The thumb of a robotic hand swings across the palm on a bracket. Design the part that holds this bracket on the palm frame. Datum: x across the palm, y toward its back, z up from the wrist.
- Swing axis: along z at x −20.5, y −17. The bracket fills z 57.5 to 73.8 and turns on two fixed pins, 2.5 mm below and 3 mm above.
- Frame: flat aluminium face at y −2.8. Free area x −30 to −9, z 48 to 85. Above z 61 its only metal there is a rib at x −18.2 to −14.4.
- Behind it, the index finger's drive comes up to y −2.8 where x is below −18.6 and z above 63, and the middle finger's where x is above −12.5 and z above 63. Don't touch them.
- Loads: 213 N across the axis at z 60.5 from the swing drive, and 1.7 N m of tipping from the thumb's tip.
- The thumb's cable must be held near x −13, z 74.
- 1,000 a year.

Two lugs on one foot hold both pins in line, and I mill them in one piece from 7075. They stand at z 54.9 to 57.45 and 73.85 to 76.6, which leaves the bracket 0.05 mm at each end. Both seats are reamed from above: the upper one is 3 mm, so the 2.5 mm reamer for the lower one passes through it.

The lugs' middles are 19 mm apart. The lower one gets 213 × 14.7 / 19 + 1,700 / 19 = 254 N at worst. It stands 11 mm out from the foot and is 7.6 mm wide, so it bends with 254 × 11 / (2.55 × 7.6² / 6) = 114 MPa, far below 7075's yield.

The foot is 3.2 mm thick. Two 2 mm dowels take the drive's thrust and three countersunk M2.5 screws the tipping moment. Its back is relieved by 0.4 mm over the index drive. A slot and a shallow way behind the edge leave a small bridge, to which the cable is tied.

CAD program (FreeCAD, mm):

```python
"""Swing yoke."""

import math

import FreeCAD as App
import Part
from FreeCAD import Vector

SWING_AXIS, THUMB_HEIGHT = (-20.5, -17), 64
PIN = 2.5
DOWEL = 2
TIGHT = -0.01
UPPER_PIN = 3
BRACKET_LOW = -6.5
BRACKET_HIGH = 9.8
YOKE_SPAN, YOKE_LUG, YOKE_FOOT, YOKE_RELIEF = (54.9, 76.6), 3.8, 3.2, 0.4
YOKE_OUTLINE = [(-28.2, 48.3, 2), (-9.5, 48.3, 2), (-9.5, 56, 1), (-13.4, 58.5, 3.1), (-13.4, 83.2, 3), (-20.2, 83.2, 3), (-20.2, 79.7), (-24.3, 76.6), (-28.2, 60, 3)]
YOKE_TIE, TIE_SLOT, TIE_WAY = (-15.7, 74.4), (1.6, 3.6), 1.4  # a slot in the foot and a way behind its edge leave a bridge that the thumb's lead is tied to
YOKE_SCREWS, YOKE_DOWELS = [(-24.6, 51.7), (-13, 51.7), (-16.8, 79.8)], [(-18.8, 51.7), (-15.4, 60)]  # the dowels take the rod's thrust, the screws the thumb's moment
FRAME_WEB = -2.8
BEAM_TOP = 61.4

AXES = {"y": Vector(0, 1, 0), "z": Vector(0, 0, 1)}


def across(axis, a, b, at):
    """The point (a, b) on the plane square to an axis; it shows (x, z) or (x, y)."""
    return Vector(a, at, b) if axis == "y" else Vector(a, b, at)


def outline(*corners):
    """A polygon; a third number rounds that corner."""
    points = [Vector(corner[0], corner[1], 0) for corner in corners]
    bends = []
    for i, corner in enumerate(corners):
        point = points[i]
        if len(corner) == 3 and corner[2]:
            radius = corner[2]
            back = (points[i - 1] - point).normalize()
            ahead = (points[(i + 1) % len(points)] - point).normalize()
            half = back.getAngle(ahead) / 2
            reach = radius / math.tan(half)
            middle = point + (back + ahead).normalize() * (radius / math.sin(half) - radius)
            bends.append((point + back * reach, middle, point + ahead * reach))
        else:
            bends.append((point,))
    edges = []
    for i, bend in enumerate(bends):
        edges.append(Part.LineSegment(bends[i - 1][-1], bend[0]).toShape())
        if len(bend) == 3:
            edges.append(Part.Arc(*bend).toShape())
    return Part.Face(Part.Wire(edges))


def oblong(a0, a1, b0, b1, radius=0):
    return outline((a0, b0, radius), (a1, b0, radius), (a1, b1, radius), (a0, b1, radius))


def prism(sketch, axis, start, end):
    turn = App.Rotation(Vector(1, 0, 0), 90 if axis == "y" else 0)
    placed = sketch.transformed(App.Placement(AXES[axis] * start, turn).toMatrix())
    return placed.extrude(AXES[axis] * (end - start))


def holes(d, centres, axis, start, end):
    return [Part.makeCylinder(d / 2, end - start, across(axis, a, b, start), AXES[axis]) for a, b in centres]


def lug(x, y, radius):
    """The plan of a lug that stands out from the frame's web."""
    return outline((x - radius, FRAME_WEB), (x - radius, y - radius, radius - 0.01), (x + radius, y - radius, radius - 0.01), (x + radius, FRAME_WEB))


yoke = prism(lug(*SWING_AXIS, YOKE_LUG), "z", *YOKE_SPAN)
yoke = yoke.cut(prism(oblong(-30, -10, THUMB_HEIGHT + BRACKET_LOW - 0.05, THUMB_HEIGHT + BRACKET_HIGH + 0.05), "y", -30, FRAME_WEB))
yoke = yoke.fuse(prism(outline(*YOKE_OUTLINE), "y", FRAME_WEB - YOKE_FOOT, FRAME_WEB)).removeSplitter()

cuts = [prism(oblong(-34, -18.4, BEAM_TOP, 90, 2.1), "y", FRAME_WEB - YOKE_RELIEF, FRAME_WEB)]  # clears the index finger's actuator
(x, z), (wide, long) = YOKE_TIE, TIE_SLOT
cuts.append(prism(oblong(x - wide / 2, x + wide / 2, z - long / 2, z + long / 2, 0.78), "y", FRAME_WEB - YOKE_FOOT, FRAME_WEB))
cuts.append(prism(oblong(x - wide / 2, -10, z - long / 2, z + long / 2, 0.78), "y", FRAME_WEB - TIE_WAY, FRAME_WEB))
cuts += holes(PIN + TIGHT, [SWING_AXIS], "z", YOKE_SPAN[0], THUMB_HEIGHT)
cuts += holes(UPPER_PIN + TIGHT, [SWING_AXIS], "z", THUMB_HEIGHT, YOKE_SPAN[1])
cuts += holes(DOWEL + TIGHT, YOKE_DOWELS, "y", FRAME_WEB - YOKE_FOOT, FRAME_WEB)
cuts += holes(2 * 1.35, YOKE_SCREWS, "y", FRAME_WEB - YOKE_FOOT, FRAME_WEB)
for x, z in YOKE_SCREWS:
    cuts.append(Part.makeCone(2.8, 0, 2.8, Vector(x, FRAME_WEB - YOKE_FOOT, z), AXES["y"]))
for tool in cuts:
    yoke = yoke.cut(tool)

result = yoke.removeSplitter()
Part.show(result)
```
